Two upright side plates carry the drums of a mowing machine. A table joins them at the top; two of these parts join them lower down and stop them from spreading or closing.

- Distance between the plates' inner faces: 800 mm.
- Each plate is 20 mm thick and has an 11 mm hole for an M10 screw at each part's position.
- The machine's weight pulls each part with about 930 N. On a 35 degree cross slope the load can reverse; allow for a push of 1,600 N.
- Drives and a cover leave a radius of 20 mm free round the centre line.
- Grass dust and damp get in.
- The yearly need is twenty.

The pull is slight, so the push decides: a slender bar 800 mm long could buckle. A 30 mm round bar of 6061 buckles at π² × 70,000 × 39,800 / 800² = 43 kN with hinged ends, far above 1,600 N. It also leaves 5 mm of the free radius unused.

The diameter gives each end a broad shoulder against the side plate, so the M10 screws clamp the plates square to the bar. The threads are 24 mm deep, 2.4 times the screw's diameter, which suits aluminium.

Round stock is sawn slightly too long, faced square in a lathe to 800 mm, tapped at both ends and anodised. The facing is needed because a sawn end is not square enough to set a plate by. The bar needs no other machining, and because it is the same at both ends it can't be fitted the wrong way round.

The part in FreeCAD (millimetres):

```python
"""Tie bar."""

import FreeCAD as App
import Part
from FreeCAD import Vector

BODY_HALF = 420
CHEEK_T = 20
CHEEK_IN = BODY_HALF - CHEEK_T
TIE_D = 30
PITCHES = {3: 0.5, 4: 0.7, 5: 0.8, 6: 1, 8: 1.25, 10: 1.5, 12: 1.75}  # ISO 261 coarse threads
SIDES = (-1, 1)


def tap(shape, points, way, d, depth):
    """Blind threads, with the core hole three pitches deeper and the drill's point."""
    core, deep = d - PITCHES[d], depth + 3 * PITCHES[d]
    tools = []
    for p in points:
        tools += [
            Part.makeCylinder(d / 2, depth, p, way),
            Part.makeCylinder(core / 2, deep, p, way),
            Part.makeCone(core / 2, 0, 0.3 * core, p + way * deep, way),
        ]
    return shape.cut(tools)


bar = Part.makeCylinder(TIE_D / 2, 2 * CHEEK_IN, Vector(0, 0, -CHEEK_IN))
for s in SIDES:
    bar = tap(bar, [Vector(0, 0, s * CHEEK_IN)], Vector(0, 0, -s), 10, 24)

result = bar.removeSplitter()
Part.show(result)
```
